At the front of a leather saddle, one piece must gather the forces that keep the leather taut; 2,000 a year. From the saddle clamp's bolt, x is forward and z up. Two 8 mm rods push on it from behind, at z = 57. They converge by 12 degrees each, and their tips end at x = 93, 6 mm either side of the middle. An M8 screw along x at z = 71 threads through it and pushes the saddle's nose forward with about 2 kN; the screw must be able to advance by 10 mm. Below, a coil spring's top is bolted on with an M6 bolt at x = 112, against a face at z = 49.6. The nose above the bolt starts at z = 63, and behind it at x = 101.

Slanted sockets, a thread and a foot in one small piece suit an investment casting in steel. The holes are machined afterwards and the piece is painted with them plugged, as a coat of only 0.05 mm would use up the rods' 0.1 mm of play.

The body runs from x = 82 to 98, which gives the M8 thread 16 mm, two diameters. It is 30 mm wide round the rods and narrows toward the top, where only the screw needs metal.

The rods sit in blind 8.1 mm sockets, about 11 mm deep. The leather's pull keeps them seated, so they need no fastening. The thread lies 14 mm above them, which leaves about 7 mm of steel between the holes.

A foot 22 mm wide and 6 mm thick reaches forward to x = 123 over the spring, with a 6.6 mm hole for its bolt. Its top is at z = 55.6, so the 4 mm bolt head passes under the nose with about 3 mm to spare. The body also stops 3 mm short of the nose.

CAD program (OpenSCAD, mm):

```openscad
// Nose shackle.

$fn = 96;

GAP = 0.1;
WASHER_T = 1.6;
WIRE_D = 7;
M6_HOLE = 6.6;
COIL_WIRE = 5;
COIL_PITCH = 12;
COIL_TURNS = 3;
COIL_H = COIL_TURNS * COIL_PITCH + COIL_WIRE;
REAR_POST = [-76, 42];
NOSE_POST = 112;
STRETCHER_D = 8;
STRETCHER_TIP = [93, 6, 57];
SHACKLE_Z = WIRE_D + WASHER_T + COIL_H;
SHACKLE_REAR = 82;
SHACKLE_FRONT = 98;
SHACKLE_HALF = 15;
SHACKLE_FOOT = 6;
PIN_D = 8;
PIN_Z = 71;

STRETCHER_RUN = [STRETCHER_TIP.x, STRETCHER_TIP.y] - REAR_POST;

eps = 0.01;

module body_profile() {
    hull() {
        offset(r = 6) offset(delta = -6)
            polygon([
                [-SHACKLE_HALF, SHACKLE_Z],
                [SHACKLE_HALF, SHACKLE_Z],
                [SHACKLE_HALF, PIN_Z - 9],
                [6, PIN_Z + 8],
                [-6, PIN_Z + 8],
                [-SHACKLE_HALF, PIN_Z - 9],
            ]);
        // tighter corners at the bottom
        for (s = [-1, 1])
            translate([s * (SHACKLE_HALF - 2), SHACKLE_Z + 2])
                circle(r = 2);
    }
}

module body() {
    translate([SHACKLE_REAR, 0, 0])
        rotate([90, 0, 90])
            linear_extrude(SHACKLE_FRONT - SHACKLE_REAR)
                body_profile();
}

module foot() {
    translate([0, 0, SHACKLE_Z])
        linear_extrude(SHACKLE_FOOT)
            hull() {
                translate([SHACKLE_FRONT - eps, -11])
                    square([eps, 22]);
                for (s = [-1, 1])
                    translate([NOSE_POST + 11 - 8, s * (11 - 8)])
                        circle(r = 8);
            }
}

module pin_hole() {
    translate([SHACKLE_REAR, 0, PIN_Z])
        rotate([0, 90, 0])
            cylinder(d = PIN_D, h = 120, center = true);
}

module post_hole() {
    translate([NOSE_POST, 0, SHACKLE_Z])
        cylinder(d = M6_HOLE, h = 120, center = true);
}

module stretcher_hole(s) {
    translate([STRETCHER_TIP.x, s * STRETCHER_TIP.y, STRETCHER_TIP.z])
        rotate([0, 90, atan2(-s * STRETCHER_RUN.y, -STRETCHER_RUN.x)])
            cylinder(d = STRETCHER_D + GAP, h = 26);
}

difference() {
    union() {
        body();
        foot();
    }
    pin_hole();
    post_hole();
    for (s = [-1, 1])
        stretcher_hole(s);
}
```
